A ring is needed for each end of a permanent-magnet rotor. It gives the balancing bay metal to remove and keeps the magnets from creeping endwise.

Datum: the end face of the rotor's iron cores. The ring sits on a steel shaft seat of 50.07. At the front, a shaft collar of 55 stands 5 mm from the datum and the ring fills that space; at the rear the next part is 9 mm away. The magnets lie between radius 42.75 and 47.75 and end at the datum. The stator's bore is 98. The ring must not short the magnets' flux. Speed reaches 3,000 r/min and temperature about 100 C. It has to stay tight without a key. We use 12,000 a year.

Ordinary steel across the magnets' ends would short their flux, so the ring is non-magnetic stainless 303, turned from hollow bar.

The bore is ground to 50.00, which is 0.07 tight on the shaft. Heating the ring by 150 K opens it by 50 × 17e-6 × 150 = 0.13, enough to drop it on. In service, stainless outgrows the steel shaft by 50 × 5.5e-6 × 80 = 0.02, so about 0.05 of the fit remains.

Thickness is 5, set by the collar at the front and kept at the rear so that one ring serves both ends. The outside is 92. That covers the magnets' ends from radius 42.75 to 46, less a 0.5 chamfer, and leaves 3 to the stator's bore. It also puts the balancing metal far out, where a small cut does most.

The part in FreeCAD (millimetres):

```python
"""Balance ring."""

import FreeCAD as App
import Part
from FreeCAD import Vector

LEAD_IN = 0.5
CORE_BORE = 50
BALANCE_D, BALANCE_T = 92, 5


def section(points):
    """Half section (radius, z) of a round piece."""
    corners = [Vector(r, 0, z) for r, z in points]
    return Part.Face(Part.makePolygon(corners + corners[:1]))


def tube(bore, outside, z0, z1, inner, outer):
    """Half section of a ring, with chamfers on its inner and outer edges."""
    a, b = bore / 2, outside / 2
    points = [(a, z0 + inner), (a + inner, z0), (b - outer, z0), (b, z0 + outer), (b, z1 - outer), (b - outer, z1), (a + inner, z1), (a, z1 - inner)]
    return section(points)


ring = tube(CORE_BORE, BALANCE_D, 0, BALANCE_T, LEAD_IN, LEAD_IN).revolve(Vector(0, 0, 0), Vector(0, 0, 1), 360)

result = ring
Part.show(result)
```
